- Holds a sensor magnet on the rear end of a small motor's shaft, so a chip below can read the rotor's angle.
- Datum: lower face of the brake that the shaft comes through, on the axis, Z up.
- Shaft: 3 mm, with a flat 1.2 mm from the centre, ending at z = -3.5.
- Magnet: disc 6 x 2.5 mm, magnetised across its diameter. Its lower face belongs at z = -6, centred on the shaft.
- Sensor board at z = -8, on two posts at y = ±8, each 3.2 mm across flats.
- Turns at up to 2,870 rpm; the load is negligible.
- It must come off again, because the brake is changed from this end. The field must not be disturbed.
- 1,500 a year.

The field rules out steel, and a small round part with two bores on one axis suits a lathe: free-cutting brass C360. Both bores are cut in one chucking, so the magnet runs true to the shaft.

The magnet's pocket is 6.04 mm across, which leaves room for adhesive, and 2.5 deep, so the magnet ends flush. Above it a 3.02 mm bore slides on the shaft, which stops against the magnet's back.

An M1.6 set screw on the shaft's flat holds the hub and lets it come off. It sits at z = -2, the middle of the 3 mm of shaft inside. The outside is 8 mm: that leaves about 1 mm of wall round the magnet and enough depth for a 2.5 mm screw to stay below the surface. It also clears the posts by more than 2 mm. The hub is 5.5 mm long, from z = -6 to -0.5, so it doesn't rub on the brake.

CAD program (CadQuery, mm):

```python
"""Magnet hub. Origin: the middle of its lower face, which is at z = -6 from the brief's datum. Z is up in both."""

import cadquery as cq

ROTOR_SHAFT_D = 3
BOND = 0.04
MAGNET_D = 6
MAGNET_H = 2.5
MAGNET_HUB_D = 8
MAGNET_HUB_H = 5.5
MAGNET_SLIP = 0.02
MAGNET_SCREW = 1.6
MAGNET_SCREW_Z = 4

hub = (
    cq.Workplane("XY")
    .circle(MAGNET_HUB_D / 2)
    .extrude(MAGNET_HUB_H)
    .edges("%CIRCLE")
    .chamfer(0.2)
    .faces("<Z")
    .workplane(origin=(0, 0, 0))
    .cboreHole(ROTOR_SHAFT_D + MAGNET_SLIP, MAGNET_D + BOND, MAGNET_H)
    .faces("<Z")
    .edges(cq.selectors.RadiusNthSelector(0))
    .chamfer(0.2)
)
screw_hole = (
    cq.Workplane("YZ", origin=(0, 0, MAGNET_SCREW_Z))
    .circle(MAGNET_SCREW / 2)
    .extrude(MAGNET_HUB_D / 2)
)

result = hub.cut(screw_hole)
```
